This part carries a camera turret and turns endlessly with it. z runs up the pan axis from the housing's roof.

- Bearings 25 x 37 x 7 at z = 1 to 8 and 25 to 32, with a spacer between their inner rings. Shaft seal with a 28 mm bore at 33 to 38. The fixed neck ends at 38.
- Below the bearings: a gear with a 21 mm hexagon bore, from -10 to 1, then an M20 x 1 nut, 6 mm thick.
- Two side housings stand at z = 47 with inner faces at x = ±28. M4 screws enter them from below at (±43, ±28).
- Leads come up the axis in a 13 mm sleeve and leave through 12 mm hollow dowels along x at z = 65.
- Between the housings a camera sweeps down to z = 82.

The turret weighs 6 kg and sees jolts of 3 g; the drive peaks at 2.3 Nm. Outdoors, IP67. 40 a year.

Spindle and table in one piece keep the turret square to its bearings and save a joint that could leak. I turn it from 6061.

From below come an M20 thread, a hexagon of 20.92 mm flats for the gear, the 25 mm bearing seat with its shoulder at z = 32, and a 30 mm land for the seal. The disc is 140 mm wide and 8 mm thick and clears the neck by 1 mm. Its screw holes are counterbored 4.4 mm deep, so that the heads don't rub.

Above the disc stands a cone with two milled flats, 56 mm apart, which the housings lie against. It ends at z = 79, 3 mm under the camera. The 13 mm bore stops at 72, so the top stays closed. A cross hole of 11.98 mm holds the dowels by a press fit.

A jolt bends the spindle with about 177 N x 0.12 m = 21 Nm, or 15 MPa.

To keep IP67, the seal land has a lead-in and a hard skin. A sharp edge at z = 32 could cut the seal's lip as the spindle goes in. A lead-in for a 28 mm seal has to start at about 25.5 mm, but the bearing needs a shoulder of at least 27 mm. So the land is 30 mm wide, and I ask the neck's designer for a 30 x 40 x 5 seal in the same bore, fitted lip up, instead of the 28 mm one. That has to be agreed before the part is made, as a 30 mm land would overstretch the lip of a 28 mm seal. The lead-in widens from 27.5 to 30 mm over 2.2 mm, is polished, and ends at z = 34.2, below the lip. Its edges are rounded by 0.3 mm, which leaves the bearing a shoulder of 27.15 mm.

Bare 6061 is too soft for a lip that rubs on it endlessly, and would wear into a groove and leak. So the land is hard anodised, about 50 µm thick, and polished to Ra 0.2 to 0.8 µm, with 30 mm as its finished size. Half of that skin grows outward and adds about 0.05 mm to a diameter, so the land is turned to about 29.95 mm first, and the bearing seat with its shoulder, the hexagon, the thread and the dowels' hole are masked.

The part in build123d (millimetres):

```python
"""Turntable. The hollow pan spindle and the disc that carries the cheeks, which lie against two flats of its cone."""

import functools
from build123d import *

CLEAR = {3: 3.4, 4: 4.5, 5: 5.5, 6: 6.6, 8: 9, 10: 11, 12: 13}
HEX_PLAY = 0.08
HEAD_Z = 1142
HEAD_FLOOR_T = 10
BASE_Z = HEAD_Z + HEAD_FLOOR_T
BASE_H = 96
NECK_Z = BASE_Z + BASE_H
PAN_BEARING = (25, 37, 7)
PAN_SEATS = (8, 25)
PAN_SEAL = (30, 40, 5)  # fitted lip up; its land is drawn at the finished size, hard anodised and polished
SEAL_LEAD, SEAL_LEAD_EDGE = (27.5, 2.2), 0.3  # lead-in for the seal's lip: diameter at the bearing's shoulder and length; rounding of its edges
TABLE_Z, TABLE_D, TABLE_T, TABLE_CONE = 39, 140, 8, (132, 64, 32)  # the cone between the cheeks: foot, top, height
FOOT_COUNTERBORE = (8, 4.4)
SPINDLE_BORE, SPINDLE_HEX, SPINDLE_THREAD, SPINDLE_END, SPINDLE_RELIEF = 13, 21, 20, -18, (18.5, 2)
PAN_GEAR_W = 6
PAN_GEAR_HUB = (28, 5)
PAN_GEAR_Z = PAN_SEATS[0] - PAN_BEARING[2] - PAN_GEAR_HUB[1] - PAN_GEAR_W
PILLAR_TOP = PAN_SEATS[0] - PAN_BEARING[2]
TILT_Z = 1412
CHEEK_X = 28
CHEEK_FOOT_SCREWS = (43, 28)
DUCT_Z = -99
DUCT_DOWEL = (9, 12, 14)


def corners_of(length, width):
    return [(x * length / 2, y * width / 2) for x in (-1, 1) for y in (-1, 1)]


def at(x, y, z, way=(0, 0, 1)):
    """A place whose z axis points this way."""
    return Plane((x, y, z), z_dir=way).location


def chamfered(outline):
    """(radius, z) corners of a turned outline, from (diameter, z) or (diameter, z, chamfer)."""
    points, out = [Vector(c[0] / 2, c[1]) for c in outline], []
    for k, corner in enumerate(outline):
        here, size = points[k], corner[2] if len(corner) > 2 else 0
        ends = (points[k - 1], points[(k + 1) % len(points)]) if size else ()
        out += [here + (end - here).normalized() * size for end in ends] or [here]
    return [(p.X, p.Y) for p in out]


def turned(outline):
    """The half section of a round piece about z."""
    with BuildSketch(Plane.XZ) as section:
        Polygon(*chamfered(outline))
    return section.sketch


@functools.cache
def make_ring(bore, d, width, edge=0):
    """A washer, seal or plain ring that stands on z = 0."""
    with BuildPart() as ring:
        revolve(turned([(bore, 0), (d, 0, edge), (d, width, edge), (bore, width)]), axis=Axis.Z)
    return ring.part


def mill_hexagon(flats, start, end):
    """Cuts six flats on a round shaft between two heights."""
    with BuildPart() as chips:
        with BuildSketch(Plane.XY.offset(start)):
            Circle(flats)
            RegularPolygon(flats / 2, 6, major_radius=False, mode=Mode.SUBTRACT)
        extrude(amount=end - start)
    add(chips.part, mode=Mode.SUBTRACT)


FOOT_HOLES = corners_of(2 * CHEEK_FOOT_SCREWS[0], 2 * CHEEK_FOOT_SCREWS[1])
TABLE_TOP = TABLE_Z + TABLE_T
DUCT_D, DUCT_H = DUCT_DOWEL[1], TILT_Z + DUCT_Z - NECK_Z
SPINDLE_D, SPINDLE_TOP = PAN_BEARING[0] + 0.005, DUCT_H + DUCT_D / 2 + 1
SPINDLE_SHOULDER, SPINDLE_NECK = PAN_SEATS[1] + PAN_BEARING[2], PAN_GEAR_Z + 0.5
TURNTABLE_OUTLINE = [
    (SPINDLE_BORE, SPINDLE_END, 0.3), (SPINDLE_THREAD, SPINDLE_END, 0.7), (SPINDLE_THREAD, SPINDLE_NECK), (SPINDLE_D, SPINDLE_NECK, 0.5), (SPINDLE_D, SPINDLE_SHOULDER),
    (SEAL_LEAD[0], SPINDLE_SHOULDER), (PAN_SEAL[0], SPINDLE_SHOULDER + SEAL_LEAD[1]), (PAN_SEAL[0], TABLE_Z), (TABLE_D, TABLE_Z, 0.5), (TABLE_D, TABLE_TOP, 0.5), (TABLE_CONE[0], TABLE_TOP),
    (TABLE_CONE[1], TABLE_TOP + TABLE_CONE[2]), (0, TABLE_TOP + TABLE_CONE[2]), (0, SPINDLE_TOP), (SPINDLE_BORE, SPINDLE_TOP)]

with BuildPart() as table:
    revolve(turned(TURNTABLE_OUTLINE), axis=Axis.Z)
    lead_in = table.faces().filter_by(GeomType.CONE).sort_by_distance((0, 0, SPINDLE_SHOULDER))[0]
    fillet(lead_in.edges().filter_by(GeomType.CIRCLE), SEAL_LEAD_EDGE)
    mill_hexagon(SPINDLE_HEX - HEX_PLAY, SPINDLE_NECK, PILLAR_TOP + 0.5)
    with Locations((0, 0, SPINDLE_NECK - SPINDLE_RELIEF[1])):
        add(make_ring(SPINDLE_RELIEF[0], SPINDLE_D, SPINDLE_RELIEF[1]), mode=Mode.SUBTRACT)
    with Locations((0, 0, TABLE_TOP)):
        with PolarLocations(CHEEK_X, 2):
            Box(TABLE_D, TABLE_D, TABLE_CONE[2], align=(Align.MIN, Align.CENTER, Align.MIN), mode=Mode.SUBTRACT)
    with Locations(*(at(x, y, TABLE_Z, (0, 0, -1)) for x, y in FOOT_HOLES)):
        CounterBoreHole(CLEAR[4] / 2, FOOT_COUNTERBORE[0] / 2, FOOT_COUNTERBORE[1])
    with Locations(at(0, 0, DUCT_H, (1, 0, 0))):
        Hole(DUCT_D / 2 - 0.01)

result = table.part
```
